In front of a cabinet's airlock we want a low step on which the open door comes to rest and small things can be laid.

Measure from the bench top, the bench's front edge and the airlock's centreline. Two upright plates, 10 mm thick and centred at ±216 mm, are there to carry the step; their tops are 38 mm high and start 20 mm back. The cabinet's main chamber begins at -307 mm. On the right the step must reach past a side cover whose outer face is at +307. That cover's front is 200 mm back, and the step has to end before it.

The door's hinge axis is 217.5 mm back and 61 up. Opened flat, the door's outer face lies 14 mm below the axis, and it should come to rest just past level, pressing with up to 100 N. Wiped with bleach. 100 a year.

A shallow tray turned upside down does this job in one piece, so I vacuum-form it from 3 mm ABS. At 100 a year that needs only a simple mould.

The top is 41 mm high: 38 mm of support plates plus the sheet. The door's face would be level at 47 mm, so it tips 6 mm further and rests on the step's front edge, under 2 degrees past level. There the upright front wall is right beneath it and takes the 100 N down to the bench, so the top isn't asked to bend.

The step is 614 mm wide. Set from -300 to +314 mm, it clears the chamber by 7 mm and passes the side cover by 7. It runs from 5 to 199 mm back, where it is trimmed open, 1 mm short of the cover.

Walls have 3 degrees of draft to leave the mould. Upper edges are rounded to 7 mm and upright corners to 12, so the sheet isn't drawn thin there and a cloth runs over them.

The part in build123d (millimetres):

```python
"""Porch. x runs from the step's own middle, which sits 7 mm to the right of the airlock's centreline; y runs back from the bench's front edge, z up from the bench top."""

from math import cos, radians, tan
from build123d import *

PANE_Y = 10
KNEE_Z = 380
ROOF_Z = 570
SLOPE_Y = PANE_Y + ROOF_Z - KNEE_Z
REAR_Y = 715
PORCH_W = 614
PORCH_Y = 5
PORCH_H = 41
WALL, DRAFT, EDGE_R, SKIRT, TRIM = 3, 3, 7, 10, 0.1
CUT = Mode.SUBTRACT


def rect(x0, x1, y0, y1, r=0, mode=Mode.ADD):
    with Locations(((x0 + x1) / 2, (y0 + y1) / 2)):
        RectangleRounded(abs(x1 - x0), abs(y1 - y0), r, mode=mode) if r else Rectangle(abs(x1 - x0), abs(y1 - y0), mode=mode)


def block(x0, x1, y0, y1, z0, z1, mode=Mode.ADD):
    with Locations(((x0 + x1) / 2, (y0 + y1) / 2, (z0 + z1) / 2)):
        Box(abs(x1 - x0), abs(y1 - y0), abs(z1 - z0), mode=mode)


def mound(outline, height, inset, draft=DRAFT, edge=EDGE_R):
    """A drafted, round-edged rise on an outline, taken in by inset; it starts below the trim line."""
    with BuildPart() as p:
        with BuildSketch(Plane.XY.offset(-SKIRT)):
            add(outline)
            offset(amount=SKIRT * tan(radians(draft)) - inset / cos(radians(draft)))
        extrude(amount=SKIRT + height - inset, taper=draft)
        fillet(p.edges().group_by(Axis.Z)[-1], edge - inset)
    return p.part


def rounded(area, r):
    with BuildSketch() as s:
        rect(*area, r)
    return s.sketch


def shell(form, *size):
    """The sheet between a form's outside and its tool, trimmed just clear of z = 0."""
    add(form(0, *size))
    add(form(WALL, *size), mode=CUT)
    split(bisect_by=Plane.XY.offset(TRIM))


def porch_form(inset):
    return mound(rounded((-PORCH_W / 2, PORCH_W / 2, PORCH_Y, SLOPE_Y + 30), 12), PORCH_H, inset)


with BuildPart() as p:
    shell(porch_form)
    block(-PORCH_W, PORCH_W, SLOPE_Y - 1, REAR_Y, 0, PORCH_H, CUT)

result = p.part
```
